Under the top of a desk riser, two steel channels guide the moving ends of the lifting arms. We need the roller that runs in each, 60,000 a year.

Measure from the inner face of the channel's back. The channel is 30 mm high inside, its flanges reach out to at least 18 mm, and its inside bends have a 1.6 mm radius. The arm's side face is at 42 mm. A fixed 10 mm steel axle comes out of the arm and ends 2 mm short of the channel's back.

The roller carries up to 265 N, on either flange, and travels 186 mm per lift. Nothing else holds it on the axle, and the steel axle must never rub on the painted channel. No grease, please: there are papers and sleeves nearby.

Acetal runs dry on both steel and paint, and it moulds in one shot. The wheel is 29.4 mm across, which leaves 0.6 mm in the channel: enough to roll on one flange without dragging on the other.

To hold it in place without a clip, I give it a long hub. The whole roller is 41 mm long in a 42 mm space, so it can shift by only 1 mm. The 14.5 mm wheel stays on the flanges, and the axle's tip stays at least 1 mm inside the roller.

The wheel is cored from both faces to a 2.5 mm web and rim, so that it cools evenly and stays round. Its tread falls away 1° to each side of a middle crown, which is also the mould's parting line. The bore is 10.3 mm under the crown and widens toward both ends, to release the core pins. A 0.8 mm chamfer keeps the edge off the channel's bend in normal running.

The part in CadQuery (millimetres):

```python
"""Upper roller, with its axis along z.

z = 0 is the wheel's outer face, which runs up to 1 mm off the channel's back; the hub points to -z, toward the arm.
"""

from math import radians, tan
import cadquery as cq

SHEET = 2
DRAFT = 1
PIVOT_DROP = 17
UPPER_TRACK_H = 2 * PIVOT_DROP
ROLLER_W, ROLLER_PLAY, ROLLER_BORE, ROLLER_WALL, HUB_D, HUB_L = 14.5, 0.6, 10.3, 2.5, 15.5, 41
UPPER_ROLLER_D = UPPER_TRACK_H - 2 * SHEET - ROLLER_PLAY
diameter = UPPER_ROLLER_D
hub_length = HUB_L

rim, middle = diameter / 2, -ROLLER_W / 2
slope = tan(radians(DRAFT))
edge = rim + middle * slope
roller = (
    cq.Workplane("XZ")
    .polyline([(0, -ROLLER_W), (edge, -ROLLER_W), (rim, middle), (edge, 0), (0, 0)])
    .close()
    .revolve(360, (0, 0, 0), (0, 1, 0))
    .edges("<Z or >Z")
    .chamfer(0.8)
)

hub_end = HUB_D / 2 - (hub_length - ROLLER_W) * slope
hub = (
    cq.Workplane("XZ")
    .polyline([(0, -hub_length), (hub_end, -hub_length), (HUB_D / 2, -ROLLER_W), (0, -ROLLER_W)])
    .close()
    .revolve(360, (0, 0, 0), (0, 1, 0))
)
roller = roller.union(hub)

depth = (ROLLER_W - ROLLER_WALL) / 2
for z, way in ((0, -1), (-ROLLER_W, 1)):  # cored to a web between hub and rim
    core = (
        cq.Workplane("XZ")
        .polyline([
            (HUB_D / 2, z),
            (rim - ROLLER_WALL, z),
            (rim - ROLLER_WALL - depth * slope, z + way * depth),
            (HUB_D / 2 + depth * slope, z + way * depth),
        ])
        .close()
        .revolve(360, (0, 0, 0), (0, 1, 0))
    )
    roller = roller.cut(core)

bore_end = ROLLER_BORE / 2 + HUB_L * tan(radians(0.6))
bore = (
    cq.Workplane("XZ")
    .polyline([
        (0, middle - HUB_L),
        (bore_end, middle - HUB_L),
        (ROLLER_BORE / 2, middle),
        (bore_end, middle + HUB_L),
        (0, middle + HUB_L),
    ])
    .close()
    .revolve(360, (0, 0, 0), (0, 1, 0))
)

result = roller.cut(bore)
```
